A sprung wheel arm on a tracked carrier swings ±15° about a fixed 20 mm pin. Design the arm's hub.

The pin crosses between two beam plates whose faces are 80 mm apart; take the middle between them as zero. Two flanged plastic bushes run on the pin, one from each end: 23 mm outside, 20 mm deep behind a flange 30 mm across and 1.5 mm thick. Leave 0.5 mm of play between each flange and its plate. The arm's two 6 mm side plates, with inner faces at ±25 mm, are to be joined to the hub; round the pivot they have a radius of 20 mm.

When one pair of wheels bears a whole side of the vehicle, the pivot carries 3.6 kN. In a tight turn the ground pushes sideways with 1.2 kN, 157 mm below the pin. Slush gets in, and nobody will grease it. Quantity: 240 a year.

The sideways push sets the length. It twists the hub by 1.2 kN × 157 mm = 188 N m, which the two bushes must hold, so they should stand as far apart as the gap allows. The tube is 76 mm long: 80 less two flanges and the play. Its bushes then centre some 57 mm apart and carry 3.3 kN each. With half of the 3.6 kN on top that makes 5.1 kN / (20 × 21.5 mm) = 12 MPa, which is mild for a plastic bush.

I turn it from mild steel bar, which welds well to the side plates. It is 30 mm outside, as wide as the bush flanges. That leaves a 3.5 mm wall round the 23 mm bore and 5 mm of side plate round the tube.

Welding pulls the bore out of true, so the bush seats are reamed afterwards. Chamfers of 0.5 mm at both ends lead the bushes in.

The part in FreeCAD (millimetres):

```python
"""Pivot tube."""

import FreeCAD as App
import Part
from FreeCAD import Vector

BEAM_GAP = 80
PIVOT_TUBE_D = 30
ARM_BUSH = (20, 23, 21.5, 30)
BUSH_FLANGE = 1.5
END_PLAY = 0.5

PIVOT_TUBE_L = BEAM_GAP - 2 * (BUSH_FLANGE + END_PLAY)
d = PIVOT_TUBE_D
bore = ARM_BUSH[1]
length = PIVOT_TUBE_L

base = Vector(0, 0, -length / 2)
tube = Part.makeCylinder(d / 2, length, base).cut(Part.makeCylinder(bore / 2, length, base))
rims = [e for e in tube.Edges if isinstance(e.Curve, Part.Circle)]
tube = tube.makeChamfer(0.5, rims)

result = tube
Part.show(result)
```
